To escape the magnetic field of a drone's power leads, its compass sits down inside a tubular landing leg. This piece holds it there and sets its direction.

Datum: the M4 screw that crosses the leg; x up the leg.

- Leg bore: 22.4 mm, open at x = 25 and straight to x = −190.
- Compass: 26 × 14 × 6 mm, centred at x = −132, with M3 lugs 17 mm to each side along the leg.
- Its lead, whose plug needs a 7 mm hole, leaves through the leg's side at x = −31, square to the screw.
- The compass must not turn or slide, and must draw out from the top for replacement.
- Nothing magnetic. Loads are only the compass's 6 g and vibration.
- 1,200 a year.

A flat strip can locate itself in a round bore by its four edges. At 21.7 mm wide and 4.76 thick its diagonal is 22.2 mm, so it slides in the 22.4 mm bore with little shake. The compass on its face reaches 10.9 mm from the axis, inside the 11.2 mm radius.

The leg's own screw passes through a 4.1 mm hole and sets both height and direction, but alone it doesn't hold the compass still. The round bore can't stop the strip from turning, and 0.2 mm of play round the M4 thread, over 4.76 mm of thickness, lets it turn about 2° each way. A 10 mm bead of neutral-cure silicone along each edge at the strip's top therefore takes up this play; it is laid just before the leg is fitted, cures with the screw in, and tears when the strip is drawn out. The strip may set up to 2° off, but it stays there. Because the leg leans, this turn also tilts the compass, and the heading error changes with the heading. It is therefore trimmed out in the flight controller as a turn about the leg, against known headings all round, and again whenever the compass is replaced. The strip is 180 mm long. A 6 mm eye near its top takes a hook to draw it out.

Between screw and compass the strip narrows to 8 mm along one edge. The lead and plug lie in the space beside it, facing the exit hole.

Aluminium doesn't disturb the compass. The outline is laser cut from 6061; the clocking hole and the two M3 threads are made in one jig, because the hole's squareness to the face sets the heading, and the threads' line sets how the compass lies along the leg.

CAD program (FreeCAD, mm):

```python
"""Compass carrier. Slides down the leg, and is drawn out by the eye at its top; the origin is on the leg's screw, in the strip's back face, and the leg's axis runs at half the thickness."""

import FreeCAD as App
import Part
from FreeCAD import Vector

LEG_DEPTH = 38
LEG_SCREW_UP = 13
COMPASS_DOWN = 132
COMPASS_SCREW = 17
CARRIER_T, CARRIER_W, CARRIER_WAIST, CARRIER_HOLE = 4.76, 21.7, 8, 4.1   # the strip spans the leg's bore, and the leg's screw goes through it and clocks it; silicone along the edges at its top takes up the screw's play
BOTH = (1, -1)

COMPASS_SCREWS = [(side * COMPASS_SCREW - COMPASS_DOWN, 0) for side in BOTH]

top, end, tray = LEG_DEPTH - LEG_SCREW_UP - 1, -COMPASS_DOWN - COMPASS_SCREW - 7, COMPASS_SCREW + 7 - COMPASS_DOWN
wide, waist = CARRIER_W / 2, CARRIER_W / 2 - CARRIER_WAIST   # the lead and its plug lie beside the waist
points = [(top, wide), (end, wide), (end, -wide), (tray, -wide), (tray + 10, waist), (-18, waist), (-8, -wide), (top, -wide)]
outline = Part.makePolygon([Vector(x, y, 0) for x, y in [*points, points[0]]])
carrier = Part.Face(outline).extrude(Vector(0, 0, CARRIER_T))
corners = [e for e in carrier.Edges if abs(e.CenterOfMass.z - CARRIER_T / 2) < 0.01]
carrier = carrier.makeFillet(3, corners)

holes = [(0, 0, CARRIER_HOLE / 2), (top - 8, 0, 3)] + [(x, y, 1.5) for x, y in COMPASS_SCREWS]
for x, y, radius in holes:
    carrier = carrier.cut(Part.makeCylinder(radius, CARRIER_T, Vector(x, y, 0)))

result = carrier
Part.show(result)
```
